A tug on a servo's lead must end at the case wall and never reach the soldered joints inside.

- Lead: flat, three cores, 4.5 x 1.5 mm, leaving the case at a right angle.
- Wall: 1.3 mm thick, with a notch 6.26 mm wide and 2.8 mm deep, open at the seam. A second case piece closes the notch from above, so the part is laid in sideways before closing.
- Pull: 20 N along the lead, from outside.
- The lead is bent often, close to the case.
- Outside, it may stand out 6 mm.
- Yearly need: 100,000, ready on the lead when it reaches the assembly line.

I mould the part straight over the lead, so nothing has to be threaded or clamped. A TPE is soft enough to bend with the cable. It surrounds 7.56 mm of a lead 10.7 mm round, about 81 mm² of bond. A 20 N pull is then 0.25 MPa in shear; the grade's bond to the lead's insulation must be tested.

The neck is 6.2 x 3.2 mm. The 2.8 mm notch squeezes it by 0.4 mm, so it sits without rattling. Flanges of 8 x 4.4 mm lie on both sides of the wall. The inner one is 1.4 mm thick and takes the pull, overlapping the notch by at least 0.8 mm all round.

Outside, a tapered nose reaches 4.8 mm from the wall and spreads the bend. It is blended into the outer flange with a 0.4 mm radius and ends in a small bead.

The model, in build123d:

```python
"""Strain relief. It is overmoulded on the lead and fuses with 80 mm2 of its insulation, so that a tug ends at the inner flange.

The lead runs along X; the origin lies on the outer face of the case."""

import math
from build123d import *

WALL = 1.3
FIT = 0.06
CORE_D = 1.5
RELIEF_FLANGE, RELIEF_FLANGE_T, RELIEF_NECK, RELIEF_NOSE, RELIEF_NOSE_L = (8, 4.4), 1, (6.2, 3.2), (5.8, 2.9), 3.8
RELIEF_NOSE_R, RELIEF_TAPER, RELIEF_BLEND, RELIEF_BEAD, RELIEF_BEAD_L, RELIEF_SEAM = 1.2, 3, 0.4, 0.12, 0.7, 0.06
RELIEF_ANCHOR_T = 1.4  # the inner flange, which takes a pull on the lead to the wall

neck, end = WALL + FIT, RELIEF_FLANGE_T + RELIEF_NOSE_L
bead, narrowing = end - RELIEF_BEAD_L, (RELIEF_NOSE_L - RELIEF_BEAD_L) * math.tan(math.radians(RELIEF_TAPER))
swell = RELIEF_BEAD - narrowing
with BuildPart() as relief:
    with BuildSketch(Plane.YZ):
        RectangleRounded(RELIEF_FLANGE[0], RELIEF_FLANGE[1], 0.5)
    extrude(amount=RELIEF_FLANGE_T)

    # Nose, blended into the flange, with a bead at its end and the mould's seam along its edges
    with BuildSketch(Plane.YZ.offset(RELIEF_FLANGE_T)):
        RectangleRounded(RELIEF_NOSE[0], RELIEF_NOSE[1], RELIEF_NOSE_R)
    extrude(amount=bead - RELIEF_FLANGE_T, taper=RELIEF_TAPER)
    fillet(relief.edges(Select.LAST).group_by(Axis.X)[0], RELIEF_BLEND)
    with BuildSketch(Plane.YZ.offset(bead)):
        RectangleRounded(RELIEF_NOSE[0] + 2 * swell, RELIEF_NOSE[1] + 2 * swell, RELIEF_NOSE_R + swell)
    extrude(amount=RELIEF_BEAD_L)
    fillet(relief.faces().sort_by(Axis.X)[-1].edges(), 0.3)
    with BuildSketch():
        root, tip = RELIEF_NOSE[0] / 2 + RELIEF_SEAM, RELIEF_NOSE[0] / 2 - narrowing + RELIEF_SEAM
        Polygon((RELIEF_FLANGE_T, -root), (bead, -tip), (bead, tip), (RELIEF_FLANGE_T, root), align=None)
    extrude(amount=2 * RELIEF_SEAM, both=True)

    # Neck, inner flange and the lead's room
    with BuildSketch(Plane.YZ):
        Rectangle(*RELIEF_NECK)
    extrude(amount=-neck)
    with BuildSketch(Plane.YZ.offset(-neck)):
        RectangleRounded(RELIEF_FLANGE[0], RELIEF_FLANGE[1], 0.5)
    extrude(amount=-RELIEF_ANCHOR_T)
    with BuildSketch(Plane.YZ):
        SlotOverall(3 * CORE_D, CORE_D)
    extrude(amount=end, both=True, mode=Mode.SUBTRACT)

result = relief.part
```
